The roller of a honing guide is carried on an off-centre sleeve, which this shaft holds and turns. Take x from midway between the frame's two lugs, right positive.

- Lugs: Ø4.8 bores, from 31.3 to 34.2 mm on each side. The shaft turns in them and slides 4 mm to the left against a spring, and must stay in both.
- Sleeve: Ø4.8 bore from -21.6 to 30.7, M3 set screw at 28.3.
- Index knob: Ø4.8 blind bore from -34.5 to -52.6, M3 set screw at -49. Both screws point the same way.
- The sleeve's position is adjusted slightly at assembly.
- The index knob is fixed on the shaft's left end first. The shaft is then pushed in from the left, through left lug, spring, sleeve and right lug.
- Load: 50 N, at worst nearly all at one lug.
- Water and grit; 8,000 a year.

Ground 3/16 inch rod in 303 stainless already has the finish and size that the bores want: 4.76 mm in 4.8. Only the ends and two flats are worked.

The longest unsupported stretch lies between the left lug and the sleeve, 9.7 mm. With all 50 N there, the stress is 50 × 9.7 / 10.6 = 46 MPa, so this size is ample.

It runs from x = -52 to 39. Pulled 4 mm to the left, its tip still stands 0.8 mm outside the right lug. That end is rounded, to find its way through sleeve and lug.

The flats are 1 mm deep, in line with each other, and keep the set screws' burrs below the running surface. At 4.5 mm long they give each M3 screw some room for adjustment.

The part in CadQuery (millimetres):

```python
"""Shaft, standing along z: z here is the brief's x, from midway between the lugs. The flats face this program's +x."""

import cadquery as cq

LUG_OUT = 34.2
TOOTH_H = 3.1
SHAFT_ENDS = (-52, 39)
SHAFT_D = 25.4 * 3 / 16  # ground 3/16 inch rod
FLAT = 1
FLAT_W = 4.5
COLLAR_SCREW = 28.3
INDEX_SCREW = 14.5
NOTCH_DEEP = 2.8
SKIRT_X = -LUG_OUT - TOOTH_H + NOTCH_DEEP


def flat(d, at, width):
    """What is milled off a shaft on its +x side, for a set screw."""
    return cq.Workplane("XY").box(d, d, width).translate((d - FLAT, 0, at))


r, (tail, tip) = SHAFT_D / 2, SHAFT_ENDS
shaft = (
    cq.Workplane("XZ")
    .moveTo(0, tip)
    .lineTo(0, tail)
    .lineTo(r - 0.3, tail)
    .lineTo(r, tail + 0.3)
    .lineTo(r, tip - r)
    .tangentArcPoint((0, tip), relative=False)
    .close()
    .revolve(360, (0, 0), (0, 1))
)
for at in (SKIRT_X - INDEX_SCREW, COLLAR_SCREW):
    shaft = shaft.cut(flat(SHAFT_D, at, FLAT_W))

result = shaft
```
